The wing crank of our microrobot is two thin laminated leaves held apart by a block. Please design the block; we need 40 a year.

One leaf, 0.264 mm thick, bends about the frame. The other, 0.214 mm thick, is pushed by the actuator. The distance between their middle planes is the crank's length. A push of 0.52 mm must swing the wing through 41°, and the coupler's tilt supplies 0.013 mm of that travel.

Measure from the bend line of the pushed leaf, outward. Both leaves are 1.8 mm wide and stiff from 0.275 mm; inboard of that the films must stay free. The wing's root, 0.44 mm thick, sits between the leaves from 0.6 mm outward and needs a little room for wax on both faces. The peak push is 0.5 N at 330 Hz.

Thickness is the decision here, because it sets the gearing. A crank of length r moves 2r × sin 20.5° = 0.70r, and that must be about 0.507 mm, so r is about 0.72 mm. Taking off half of each leaf, (0.264 + 0.214) / 2 = 0.239 mm, leaves 0.48 mm. The same gap holds the 0.44 mm wing root with 0.02 mm of wax on each face.

The block is a plain rectangle, 0.325 mm long by 1.8 mm wide. It starts where the leaves become stiff, so the films bend freely, and it ends at 0.6 mm as a stop for the wing's root. The peak push over that glue face is an average shear of 0.5 / 0.59 = 0.85 MPa.

It is laser-cut from phenolic laminate, which is light and bonds well to the leaves.

The model, in CadQuery:

```python
"""Main spacer."""

import cadquery as cq

PLATE = 0.16
BLOCK_L = 0.6  # from the pushed leaf's bend line to the block's outer end
MAIN_GAP = 0.55  # free length of a flexure in the drive leaf
MAIN_W = 1.8
MAIN_SPACER = 3 * PLATE

start = MAIN_GAP / 2

result = (
    cq.Workplane("XY")
    .box(BLOCK_L - start, MAIN_W, MAIN_SPACER, centered=(False, True, False))
    .translate((start, 0, 0))
)
```
